The front flap of a mower is a 4 mm steel sheet between two side plates 1,220 mm apart, and one hydraulic cylinder lifts it near its middle; this member stiffens the sheet from below and carries the cylinder's force out to the side plates. It runs across about 45 mm ahead of the sheet's rear edge, directly under the cylinder's eye, which stands 27 mm above the sheet's top face and 50 mm off the middle. The cylinder pulls with 2.75 kN, at worst 30 degrees out of the sheet's plane, in rain and wet brush; 100 a year.

The pull both bends and twists this member, and a round tube resists both. Out of the sheet's plane the cylinder pulls 2.75 x sin 30° = 1.4 kN. Taken by the tube alone over 1,220 mm, that is about 415 N m. A 40 x 3 mm tube has a section modulus of 3,000 mm³, so it sees 138 MPa, against 355 MPa for S355. The welded sheet helps further.

The rest, 2.4 kN along the sheet, acts 51 mm above the tube's axis and twists it with 121 N m. Both ends share it, and the nearer one takes 65 N m, which adds only 11 MPa of shear.

The tube is sawn square to 1,220 mm and butts on both side plates, which close its ends when they are welded on. One 4 mm hole in its underside lets the hot air out during welding and water out later.

The part in build123d (millimetres):

```python
"""Flap tube. It lies along z, with z = 0 at its middle; -y is down on the mower, so the vent is in its underside."""

from build123d import *

FLAP_X = 610
LIP_D = 40
FORE = (0, -1, 0)
STAND = (Align.CENTER, Align.CENTER, Align.MIN)


def holes(points, d):
    with Locations(*points):
        Circle(d / 2, mode=Mode.SUBTRACT)


def boss(start, way, d, length, mode=Mode.ADD):
    with Locations(Plane(start, z_dir=way)):
        Cylinder(d / 2, length, align=STAND, mode=mode)


def make_tube(d, wall, length):
    with BuildPart() as part:
        with BuildSketch():
            Circle(d / 2)
            holes([(0, 0)], d - 2 * wall)
        extrude(amount=length / 2, both=True)
    return part.part


FLAP_TUBE = (LIP_D, 3, 2 * FLAP_X)
VENT_D = 4

with BuildPart() as part:
    add(make_tube(*FLAP_TUBE))
    boss((0, 0, 0), FORE, VENT_D, LIP_D, Mode.SUBTRACT)

result = part.part
```
